Datum: top of the hull's lid, midway between the wheels; x forward, y left.

- Houses a rover's computer and wiring, and carries the deck above.
- Hull lid: six M4 studs at x -112, 46, 174 and y ±45; connector at (-151, -17) needing 32 mm, vent at (-150, 28) needing 18 mm; heat sink 48 x 76 mm at (-41, 0).
- Beside it: belt guides at y ±70 to ±82, up to height 6; moving belts at y ±84 to ±130, up to 9.4; tyres from y ±143, up to 79.
- Lid: 412 x 300 mm, from x -184 to 228, underside at 83. Screws at x -170 and 15 (M3) and 205 (M4), y ±136.
- Separate end plates close both ends.
- Two 16 mm panel fittings in the left side, between the tyres.
- Load from above: 1,000 N.
- Outdoors; 200 a year.

The neighbours dictate the section: narrow between the belt guides, wide above the belts. One folded sheet does this without a joint. The foot is 136 mm wide, 2 mm inside each guide. At height 19 it steps out to 246 mm, 9.6 mm above the belts and 20 mm from the tyres. Flanges at the top carry the lid.

The load crosses a 55 mm step on each side: 500 N x 55 mm/(403 x 2²/6 mm³) = 102 MPa. That is about half the yield of 2 mm 5052-H32, which also folds to a 2 mm inside radius without cracking.

Twelve tabs, six at each end, take the end plates' screws in pressed-in nuts; slits beside each tab keep its bend from tearing. A 56 x 84 mm window lets the heat sink through. At this volume laser and brake need no tool of their own. Powder coating finishes it.

The part in FreeCAD (millimetres):

```python
"""Enclosure. z = 0 is the ground, 181 mm below the top of the hull's lid."""

import math

import FreeCAD as App
import Part
from FreeCAD import Vector

CLEAR = {3: 3.4, 4: 4.5, 5: 5.5, 6: 6.6, 8: 9}  # clearance holes
HULL_TOP = 176
GASKET_SQUEEZED = 2
HULL_LID_Z, HULL_LID_T = HULL_TOP + GASKET_SQUEEZED, 3
HULL_LID_TOP = HULL_LID_Z + HULL_LID_T
STUDS = [(x, y) for x in (-112, 46, 174) for y in (-45, 45)]  # carry the enclosure
VENT_AT = (-150, 28)
PAYLOAD_PORT = (-151, -17)
BOARD_AT = (-68, 0, 141)
HEAT_X = BOARD_AT[0] + 27
BOX_T, BOX_BEND = 2, 2
BOX_REAR, BOX_FRONT = -182, 221
BOX_FLOOR_Y, BOX_Y, BOX_FLANGE_Y = 68, 123, 149
BOX_STEP, BOX_TOP = 200, 264
TAB_H, TAB_HOLE, TAB_RELIEF, RELIEF_DEEP = 18, 10.5, 2, 5
TAB_WIDTHS = (28, 22, 16)  # on floor, step and wall
FLOOR_TAB_Y, STEP_TAB_Y, WALL_TAB_Z = 47, 103, 244
CLINCH_HOLE = {3: 4.2, 4: 5.4}
SINK_WINDOW = (56, 84)
POWER_BUTTON_AT, CHARGE_SOCKET_AT, PANEL_HOLE = (-18, 232), (18, 232), 16.2  # x, z in the left wall, between the tyres
EDGE_SCREWS = [(x, y) for x in (-170, 15) for y in (-136, 136)]
RING_SCREWS = [(205, -136), (205, 136)]


def rounded_face(corners):
    """A face in XY from its corners (point, radius)."""
    bends = []
    for k, (point, radius) in enumerate(corners):
        start = middle = end = point
        if radius:
            back = (corners[k - 1][0] - point).normalize()
            ahead = (corners[(k + 1) % len(corners)][0] - point).normalize()
            half = back.getAngle(ahead) / 2
            start = point + back * (radius / math.tan(half))
            middle = point + (back + ahead).normalize() * (radius / math.sin(half) - radius)
            end = point + ahead * (radius / math.tan(half))
        bends.append((start, middle, end, radius))
    edges = []
    for k, (start, middle, end, radius) in enumerate(bends):
        edges.append(Part.makeLine(bends[k - 1][2], start))
        if radius:
            edges.append(Part.Arc(start, middle, end).toShape())
    return Part.Face(Part.Wire(edges))


def sheet_section(line, thickness):
    """A sheet's section: the line (u, v, bend radius) is one face, and the metal lies on its left."""
    steps = [Vector(b[0] - a[0], b[1] - a[1], 0).normalize() for a, b in zip(line, line[1:])]
    faces = [[], []]
    for k, (u, v, radius) in enumerate(line):
        before, after = steps[max(k - 1, 0)], steps[min(k, len(steps) - 1)]
        mitre = Vector(-(before + after).y, (before + after).x, 0) * (thickness / (1 + before.dot(after)))
        left = before.cross(after).z > 0
        faces[0].append((Vector(u, v, 0), radius))
        faces[1].append((Vector(u, v, 0) + mitre, radius and radius + (-thickness if left else thickness)))
    return rounded_face(faces[0] + faces[1][::-1])


def box_line():
    """The enclosure's outer face, across it: (y, z, bend radius)."""
    inner, outer = BOX_BEND, BOX_BEND + BOX_T
    half = [
        (BOX_FLOOR_Y, HULL_LID_TOP, outer),
        (BOX_FLOOR_Y, BOX_STEP, inner),
        (BOX_Y, BOX_STEP, outer),
        (BOX_Y, BOX_TOP - BOX_T, inner),
        (BOX_FLANGE_Y, BOX_TOP - BOX_T, 0),
    ]
    return [(-y, z, r) for y, z, r in half[::-1]] + half


def box_tabs():
    """Where the tabs for the end plates leave the outer face: x points into the box, y the way that the tab stands."""
    roots = [
        (side * y, z, Vector(*way))
        for side in (-1, 1)
        for y, z, way in (
            (FLOOR_TAB_Y, HULL_LID_TOP, (0, 0, 1)),
            (STEP_TAB_Y, BOX_STEP, (0, 0, 1)),
            (BOX_Y, WALL_TAB_Z, (0, -side, 0)),
        )
    ]
    return [
        App.Placement(Vector(x, y, z), App.Rotation(inward, way, inward.cross(way)))
        for x, inward in ((BOX_REAR, Vector(1, 0, 0)), (BOX_FRONT, Vector(-1, 0, 0)))
        for y, z, way in roots
    ]


def floor_holes():
    return [(x, y, CLEAR[4]) for x, y in STUDS] + [(*PAYLOAD_PORT, 32), (*VENT_AT, 18)]


def flange_holes():
    return [(x, y, CLINCH_HOLE[3]) for x, y in EDGE_SCREWS] + [(x, y, CLINCH_HOLE[4]) for x, y in RING_SCREWS]


def box_tab(width):
    section = sheet_section([(0, TAB_H, 0), (0, 0, BOX_BEND + BOX_T), (RELIEF_DEEP, 0, 0)], BOX_T)
    tab = section.extrude(Vector(0, 0, width)).translated(Vector(0, 0, -width / 2))
    hole = Part.makeCylinder(CLINCH_HOLE[3] / 2, BOX_T + 2, Vector(-1, TAB_HOLE, 0), Vector(1, 0, 0))
    return tab.cut(hole)


across = App.Placement(
    Vector(BOX_REAR, 0, 0), App.Rotation(Vector(0, 1, 0), Vector(0, 0, 1), Vector(1, 0, 0))
)
box = sheet_section(box_line(), BOX_T).extrude(Vector(0, 0, BOX_FRONT - BOX_REAR))
box = box.transformed(across.toMatrix())

for k, width in enumerate(TAB_WIDTHS):
    tab = box_tab(width)
    relief_width = width + 2 * TAB_RELIEF
    relief = Part.makeBox(RELIEF_DEEP, 2 * BOX_T, relief_width, Vector(0, -BOX_T, -relief_width / 2))
    places = [place.toMatrix() for place in box_tabs()[k::len(TAB_WIDTHS)]]
    box = box.cut([relief.transformed(place) for place in places])
    box = box.fuse([tab.transformed(place) for place in places]).removeSplitter()

window = Part.makeBox(
    *SINK_WINDOW, BOX_T, Vector(HEAT_X - SINK_WINDOW[0] / 2, -SINK_WINDOW[1] / 2, HULL_LID_TOP)
)
window = window.makeFillet(4, [e for e in window.Edges if abs(e.Length - BOX_T) < 1e-6])
holes = [window]
for x, y, d in floor_holes():
    holes.append(Part.makeCylinder(d / 2, BOX_T, Vector(x, y, HULL_LID_TOP)))
for x, z in (POWER_BUTTON_AT, CHARGE_SOCKET_AT):
    holes.append(Part.makeCylinder(PANEL_HOLE / 2, BOX_T, Vector(x, BOX_Y - BOX_T, z), Vector(0, 1, 0)))
for x, y, d in flange_holes():
    holes.append(Part.makeCylinder(d / 2, BOX_T, Vector(x, y, BOX_TOP - BOX_T)))

result = box.cut(holes).removeSplitter()
Part.show(result)
```
